- Job: hold one battery down in a factory cart when it runs over sills, and keep it from shifting sideways.
- The battery weighs 21 kg. It is 260 mm long across the cart, 170 mm wide and 210 mm high, and stands on a tray whose top is the datum.
- Foam strips 4.5 mm thick lie between battery and strap, on top and at both ends. They work when squeezed to 3 mm.
- Two M5 threads under the tray lie 152 mm either side of the battery's middle.
- The poles and a fuse on top start 34 mm from the strap's centre line.
- The deck's ribs are 223.5 mm above the datum.
- Allow for an upward jolt equal to the battery's weight. It comes off at each battery change.
- 240 a year.

One folded strip does it: up one end of the battery, over the top and down the other, with a foot at each side. I laser cut it from 3 mm galvanised DX51D, which needs no paint in a closed bay.

The inside is 266 mm long and 213 mm high, so each foam strip is squeezed to 3 mm and takes up the battery's tolerance. The top is at 216 mm, 7.5 mm below the ribs. A width of 30 mm carries the foam and stays 19 mm clear of the fuse.

The feet have 5.5 mm holes, 304 mm apart. A jolt of 206 N puts 103 N on each foot, 17.5 mm from leg to screw. On the section left beside the hole, 24.5 x 3² / 6 = 37 mm³, that is about 49 MPa, which the sheet bears. Two screws free the strap.

The top sets the thickness. Its foam spreads the 206 N over 200 mm of the 269 mm between the legs. With free ends that is 103 x (134.5 - 50) = 8700 N mm in the middle; the corners, held by the legs, take about 3700 of it. The other 5000 N mm on 30 x 3² / 6 = 45 mm³ make about 110 MPa, and DX51D can yield at about 140. In 2 mm sheet it would be about 250 MPa, so a jolt could bend the top for good and leave the battery loose.

The model, in FreeCAD:

```python
"""Battery strap."""

import FreeCAD as App
import Part
from FreeCAD import Vector

BATTERY = (170, 260, 210)
FOAM_GAP = 3
STRAP_T, STRAP_WIDTH, STRAP_SCREW_Y = 3, 30, 152  # a jolt would bend the top of a 2 mm strap for good


def fold_edges(shape, corners):
    """Edges across the strap at the given (distance from the middle, height) corners, on both sides."""
    return [
        e for e in shape.Edges
        if abs(e.CenterOfMass.x) < 1e-4
        and any(abs(abs(e.CenterOfMass.y) - y) < 1e-4 and abs(e.CenterOfMass.z - z) < 1e-4 for y, z in corners)
    ]


t = STRAP_T
leg, toe, top = (BATTERY[1] + t) / 2 + FOAM_GAP, STRAP_SCREW_Y + 10, BATTERY[2] + FOAM_GAP + t / 2
inner, outer = leg - t / 2, leg + t / 2

points = [
    (-toe, 0), (-inner, 0), (-inner, top - t / 2), (inner, top - t / 2), (inner, 0), (toe, 0),
    (toe, t), (outer, t), (outer, top + t / 2), (-outer, top + t / 2), (-outer, t), (-toe, t),
]
points.append(points[0])
section = Part.Face(Part.makePolygon([Vector(-STRAP_WIDTH / 2, y, z) for y, z in points]))
strap = section.extrude(Vector(STRAP_WIDTH, 0, 0))

# The inside radius of each fold is t, the outside radius 2 t
strap = strap.makeFillet(2 * t, fold_edges(strap, [(inner, 0), (outer, top + t / 2)]))
strap = strap.makeFillet(t, fold_edges(strap, [(outer, t), (inner, top - t / 2)]))

for y in (-STRAP_SCREW_Y, STRAP_SCREW_Y):
    strap = strap.cut(Part.makeCylinder(5.5 / 2, t + 2, Vector(0, y, -1)))

result = strap
Part.show(result)
```
